On an indoor robot's steered wheel, this part turns the turret with up to 23 N m, taken from a 12-tooth pinion (module 1.25, profile shift +0.3) 65 mm from the steering axis, its teeth 2 to 10 mm above the datum, the top of the turret's 88.9 mm base. It must hold down a slim bearing's inner ring, bore 88.9 mm, which ends 1.65 mm below the datum inside a fixed plate's 98 mm opening, and carry an 8.03 mm axle on the steering axis and a flanged 10 x 19 x 5 mm bearing at x = 33 mm. Four M5 screws with 6.97 mm dowel sleeves, standing 5 mm proud of the base, come at (±35, ±19) mm; other gears turn from 13 mm up, grease is the only protection, and eight are needed a year.

The pinion and its distance call for 92 teeth, with a shift of -0.3 to match. At 23 N m the tooth force is 23 / 0.0575 = 400 N, which an 8 mm face in 7075 carries. Steel would weigh nearly three times as much. The blank is turned and milled, the teeth are hobbed, and hard anodising protects them in open grease.

Below the teeth a 94 mm rim reaches down through the fixed plate's opening, with 2 mm to spare all round, and ends on the bearing's ring. Its 89.07 mm recess fits over the base. The recess is 1.85 mm deep, 0.2 mm more than the base stands above the ring, so that the screws press the rim on the ring and a gap stays over the base. At 1.65 mm the gear would land on the base, and a ring slightly under its nominal width would stay loose. The body ends 10 mm above the datum, so M5 button heads, 2.75 mm high, stay under the gears above.

Holes of 7 mm, 5.3 mm deep from the recess's floor, take the dowel sleeves, which carry the steering torque; the screws only clamp. The axle and bearing seats run right through. Three 24 mm windows save 37 g.

CAD program (build123d, mm):

```python
"""Turret gear, drawn at its height above the floor: the datum, the top of the turret's base, is at z = 108."""

import math
from build123d import *

def polar(radius, angle, about=(0, 0)):
    return about[0] + radius * math.cos(math.radians(angle)), about[1] + radius * math.sin(math.radians(angle))


CLEAR = {3: 3.4, 4: 4.5, 5: 5.5, 6: 6.5, 8: 8.5, 10: 10.2}
LEAD_IN = 0.4
BEARINGS = {"F686": (6, 13, 5, 15, 1.1), "F688": (8, 16, 5, 18, 1.1), "F6800": (10, 19, 5, 21, 1), "F6901": (12, 24, 6, 26.5, 1.5), "F6001": (12, 28, 8, 30.5, 1.5),
            "F6804": (20, 32, 7, 35, 1.5), "3804": (20, 32, 10, 32, 1.5)}
SEAT = {name: round(sizes[1] - 0.01, 2) for name, sizes in BEARINGS.items()}  # a light press
SPIGOT_HOLE = 7
RAIL_Z = 50
RAIL_H = 50
RAIL_TOP = RAIL_Z + RAIL_H
FORK_X = 30
FORK_T = 10
FORK_SCREW_Y = 19
FORK_SCREWS = [(sx * (FORK_X + FORK_T / 2), sy * FORK_SCREW_Y) for sx in (-1, 1) for sy in (-1, 1)]
DOWEL_INTO = (3, 5)
RING_BORE = 88.9
RING_W = 6.35
RING_SHOULDERS = (94, 98)
MAIN_T = 8
MAIN_TOP = RAIL_TOP + MAIN_T
GEAR_W, FINE, COARSE, SHIFT = 8, 1.25, 1.5, 0.3  # face width, modules, profile shift
STEER_Z = 110
TURRET_TOP = STEER_Z + GEAR_W
TURRET_TEETH = 92
DOUBLE_TEETH = (48, 28)
SECOND_TEETH = 16
BEVEL_X = COARSE * (DOUBLE_TEETH[1] + SECOND_TEETH) / 2
X, Y, Z = Vector(1, 0, 0), Vector(0, 1, 0), Vector(0, 0, 1)


def disc(d, at=(0, 0)):
    return Face(Wire.make_circle(d / 2, Plane((*at, 0))))


def facing(way, at=(0, 0, 0), turn=0):
    """A place whose z points along way; its x lies along x, or along y if way does."""
    return Plane(at, Y if abs(way.X) > 0.9 else X, way).location * Rot(0, 0, turn)


ALONG = facing(-Y)


def slab(face, z0, z1, mode=Mode.ADD, on=Location()):
    extrude(on * Pos(0, 0, z0) * face, z1 - z0, dir=Plane(on).z_dir, mode=mode)


def pocket(face, z0, z1, on=Location()):
    slab(face, z0, z1, Mode.SUBTRACT, on)


def holes(d, points, z=0, depth=None, on=Location()):
    """Through holes, or ones that reach depth from the face at z."""
    with Locations(*[on * Pos(*at, z) for at in points]):
        Hole(d / 2, depth)


def half_section(profile):
    return ALONG * Face(Wire.make_polygon(profile))


def seat(d, points, z0, z1):
    """A bored seat from face to face, with a lead-in at both ends."""
    r = d / 2
    section = half_section([(0, z0), (r + LEAD_IN, z0), (r, z0 + LEAD_IN), (r, z1 - LEAD_IN), (r + LEAD_IN, z1), (0, z1)])
    for at in points:
        revolve(Pos(*at) * section, Axis((*at, 0), Z), mode=Mode.SUBTRACT)


def tip_diameter(module, teeth, shift=0):
    return module * (teeth + 2 + 2 * shift)


BACKLASH = 0.08  # off each gear's tooth


def gear_outline(module, teeth, shift=0):
    """Involute teeth of 20 degrees, one of them on +x."""
    pitch, pressure = module * teeth / 2, math.radians(20)
    base, tip, root = pitch * math.cos(pressure), tip_diameter(module, teeth, shift) / 2, pitch - module * (1.25 - shift)

    def half(r):
        roll = math.acos(min(base / r, 1))
        thick = module * (math.pi / 2 + 2 * shift * math.tan(pressure)) - BACKLASH
        return math.degrees(thick / (2 * pitch) + math.tan(pressure) - pressure - math.tan(roll) + roll)

    radii, step, edges = (root + 0.3 * module, (root + tip) / 2 + 0.15 * module, tip), 360 / teeth, []
    for a in (k * step for k in range(teeth)):
        rising, falling = [polar(r, a - half(r)) for r in radii], [polar(r, a + half(r)) for r in radii[::-1]]
        crest = [rising[-1], polar(tip, a), falling[0]]
        gap = [falling[-1], polar(root, a + step / 2), polar(radii[0], a + step - half(radii[0]))]
        edges += [Edge.make_three_point_arc(*points) for points in (rising, crest, falling, gap)]
    return Face(Wire(edges))


TURRET_GEAR = (FINE, TURRET_TEETH, -SHIFT)
TURRET_WINDOWS, TURRET_WINDOW_D, RING_PLAY, CENTRE_D = [(0, -27), (0, 27), (-28, 0)], 24, 0.17, 8
RECESS_TOP = MAIN_TOP + 0.2  # a gap over the turret's base, so that the rim presses on the bearing's ring

with BuildPart() as piece:
    slab(gear_outline(*TURRET_GEAR), STEER_Z, TURRET_TOP)
    slab(disc(RING_SHOULDERS[0]), RAIL_TOP + RING_W, STEER_Z)
    pocket(disc(RING_BORE + RING_PLAY), RAIL_TOP, RECESS_TOP)
    seat(CENTRE_D, [(0, 0)], RECESS_TOP, TURRET_TOP)
    seat(SEAT["F6800"], [(BEVEL_X, 0)], RECESS_TOP, TURRET_TOP)
    holes(CLEAR[5], FORK_SCREWS, TURRET_TOP)
    holes(SPIGOT_HOLE, FORK_SCREWS, MAIN_TOP, DOWEL_INTO[1] + 0.5)
    holes(TURRET_WINDOW_D, TURRET_WINDOWS, TURRET_TOP)

result = piece.part
```
